Each time the wearer swings a prosthetic leg straight, something soft has to end the motion. Please design that pad; we build 300 legs a year, with one pad in each.

Measure from the knee axis: x back, z up, y to the right of mid-leg. The pad stands on a flat shelf at z = −12 and is glued to it; nothing else holds it. Behind it turns a round housing of 29 mm radius. The housing's stop face comes down level at z = 0 and reaches 36.5 mm ahead of the axis; where the face meets the round there is an inside corner of 2.1 mm radius. A cam turns past at y = 4, the shelf's side wall is at y = 15, and the cover begins 40 mm ahead.

The pad should take about 1 J within 2 mm. After that, metal stops carry the wearer. Expect sweat and millions of steps.

Stopping 1 J in 2 mm takes 500 N on average, on a very small block: too much for soft rubber. Urethane of 55 Shore D does it by estimate; the first pads are to be tested. It has to be a polyether grade, as polyester urethane breaks down in sweat. A few hundred a year don't repay a mould, so it is milled from block.

It uses the full 12 mm of height, so that 2 mm is only 17 % of squeeze. It is 10 mm wide, from y 4.5 to 14.5, and clears the cam and the wall by 0.5 mm each.

The back follows a radius of 29.5 mm, 0.5 mm off the turning housing. The front runs from 35.5 mm ahead of the axis at the top to 34 at the shelf, so the whole top lies under the stop face. The top rear edge is rounded by 2.1 mm to match the housing's inside corner, which would otherwise bite into it.

The part in build123d (millimetres):

```python
"""Stop pad. Urethane of 55 Shore D: by estimate it takes 1 J over its 2 mm, and 800 N at their end.

Drawn in side view: the program's x is the brief's x, its y is the brief's z,
and its z runs to the left from the pad's right face, at the brief's y = 14.5.
"""

from build123d import *

STOP_REACH = 36.5
STOP_CORNER = 2.1
PAD_H = 12
PAD_Y = (4.5, 14.5)
INSIDE_R = 3.2  # inside corners of the fork, the part that has the shelf; none falls on the pad
FORK_R = 22.5
FORK_END = -92
SADDLE_R = 29.5
FRAME_HALF = 15
FRAME_TOP = -47


def outline(points, grow=0):
    """A polygon; a third number rounds that corner."""
    corners = [p[:2] for p in points]
    clockwise = sum(a[0] * b[1] - b[0] * a[1] for a, b in zip(corners, corners[1:] + corners[:1])) < 0
    with BuildSketch() as sketch:
        Polygon(*(corners[::-1] if clockwise else corners), align=None)
        for x, y, *radius in points:
            if radius:
                fillet(sketch.vertices().sort_by_distance((x, y, 0))[0], radius[0])
        if grow:
            offset(amount=grow)
    return sketch.sketch


def disc(diameter, *places):
    with BuildSketch() as sketch:
        with Locations(*(places or [(0, 0)])):
            Circle(diameter / 2)
    return sketch.sketch


def box(x0, x1, y0, y1, radius=0):
    return outline([(*p, radius) if radius else p for p in ((x0, y0), (x1, y0), (x1, y1), (x0, y1))])


def merged(*sketches, blend=0):
    """Sketches as one, with the inside corners between them rounded."""
    with BuildSketch() as sketch:
        for s in sketches:
            add(s)
        if blend:
            face = sketch.face()
            ring = lambda v: sum(face.is_inside(Vector(v) + Vector(0.2, 0).rotate(Axis.Z, a)) for a in range(2, 360, 4))
            fillet([v for v in face.outer_wire().vertices() if ring(v) > 47], blend)
    return sketch.sketch


FORK_FRONT = [(1 - STOP_REACH, 0, 0.5), (-34, -12, 20), (-26, -30, 20)]


def fork_outline():
    leg = outline([*FORK_FRONT, (-25, FRAME_TOP - 1, 4), (-17, -58, 8), (-17, FORK_END, 6), (FRAME_HALF, FORK_END, 6), (FRAME_HALF, 0)])
    return merged(leg, disc(2 * FORK_R), blend=INSIDE_R)


def before_housing(z0, z1):
    """The strip between the housing and the fork's front edge."""
    with BuildSketch() as sketch:
        add(box(-45, -10, z0, z1))
        add(fork_outline(), mode=Mode.INTERSECT)
        Circle(SADDLE_R, mode=Mode.SUBTRACT)
    return sketch.sketch


def pad_outline():
    with BuildSketch() as sketch:
        add(before_housing(-PAD_H, 0))
        fillet(sketch.vertices().sort_by_distance((-SADDLE_R, 0, 0))[0], STOP_CORNER)
    return sketch.sketch


with BuildPart() as pad:
    extrude(pad_outline(), PAD_Y[1] - PAD_Y[0])

result = pad.part
```
